A steel pad, 70 x 46 mm and flat, ends the shoulder travel of a robot arm. A polyurethane buffer of 80 x 50 mm, with two open 14 mm screw holes in its face, strikes it square on, rarely. The shoulder drive alone can press it on with up to about 68 kN, from a peak torque of 12,900 N m at a lever of 0.19 m; a blow at speed can go higher. Provide a soft layer on the pad that quiets the blow and evens out the contact.

Measured from the pad's surface, the buffer stands about 12.7 mm away at the end of normal travel, over the pad's middle. It is then tilted by 2 degrees, and over one long edge of the pad it stands 11.9 mm away. At least 5 mm of that must stay free, so that the two never touch in ordinary work. Screw heads in the pad lie just below its surface and must stay covered. Expect oil mist and grease. One per robot, 150 a year.

Oil mist and grease rule out natural rubber, so the facing is nitrile, NBR. It is cut from sheet by laser, which needs no tool for 150 small pieces a year.

The piece has the pad's outline, 70 x 46 mm, with 2 mm corner radii. It is glued on over its whole area. That covers the screw heads and needs no holes, which would leave hard spots under the buffer.

It is 6 mm thick. Of the 12.7 mm at the end of travel, about 6.7 mm stays free, and 5.9 mm at the nearer edge, which is still over 5 mm. The buffer's two holes take 308 mm2 off the 3,220 mm2 of contact. At 68 kN the pressure is 68,000 / 2,912 = 23 MPa, which is high for rubber. Whether the rubber and the glue line stand that has to be tried on a first piece, pressed with at least 68 kN. A blow at speed can go higher, so the first robot also has to be driven onto the stop at full speed and load, and the facing looked over afterwards.

The part in build123d (millimetres):

```python
"""Stop facing."""

import math
from build123d import *

ADD = Mode.ADD
ALONG_Z = Plane.XY


def corners(width, height):
    return tuple((a * width / 2, b * height / 2) for a, b in ((1, 1), (-1, 1), (-1, -1), (1, -1)))


STOP_SIZE, STOP_FACING = (70, 46, 8), 6  # a steel pad with a rubber facing


def outline(points, on=Plane.XY):
    """A closed sketch through (x, y) or (x, y, corner radius)."""
    flat = [Vector(p[0], p[1]) for p in points]
    ends = []
    for k, p in enumerate(points):
        here, radius = flat[k], p[2] if len(p) > 2 else 0
        back, ahead = (flat[k - 1] - here).normalized(), (flat[(k + 1) % len(flat)] - here).normalized()
        half = math.acos(max(-1, min(1, back.dot(ahead)))) / 2
        run = radius / math.tan(half)
        ends.append((here + back * run, here + (back + ahead).normalized() * (radius / math.sin(half) - radius) if radius else None, here + ahead * run))
    with BuildSketch(on) as sketch:
        with BuildLine():
            for k, (start, middle, end) in enumerate(ends):
                if middle is not None:
                    ThreePointArc(start, middle, end)
                Line(end, ends[(k + 1) % len(ends)][0])
        make_face()
    return sketch.sketch


def oblong(width, height, radius=0):
    return [(x, y, radius) for x, y in corners(width, height)]


def prism(shape, start, end, on=ALONG_Z, mode=ADD, edge=0, bevel=0, taper=0):
    """Extrudes an outline, or a sketch drawn on XY, between two levels; edge rounds the rims of both ends, bevel chamfers them."""
    sketch = on.offset(start) * (outline(shape) if isinstance(shape, list) else shape)
    with BuildPart() as solid:
        extrude(sketch, abs(end - start), on.z_dir * math.copysign(1, end - start), taper=taper)
        if edge or bevel:
            rims = solid.edges().group_by(Axis(on.origin, on.z_dir))
            fillet(rims[0] + rims[-1], edge) if edge else chamfer(rims[0] + rims[-1], bevel)
    add(solid.part, mode=mode)


with BuildPart() as facing:
    prism(oblong(*STOP_SIZE[:2], 2), 0, STOP_FACING)

result = facing.part
```
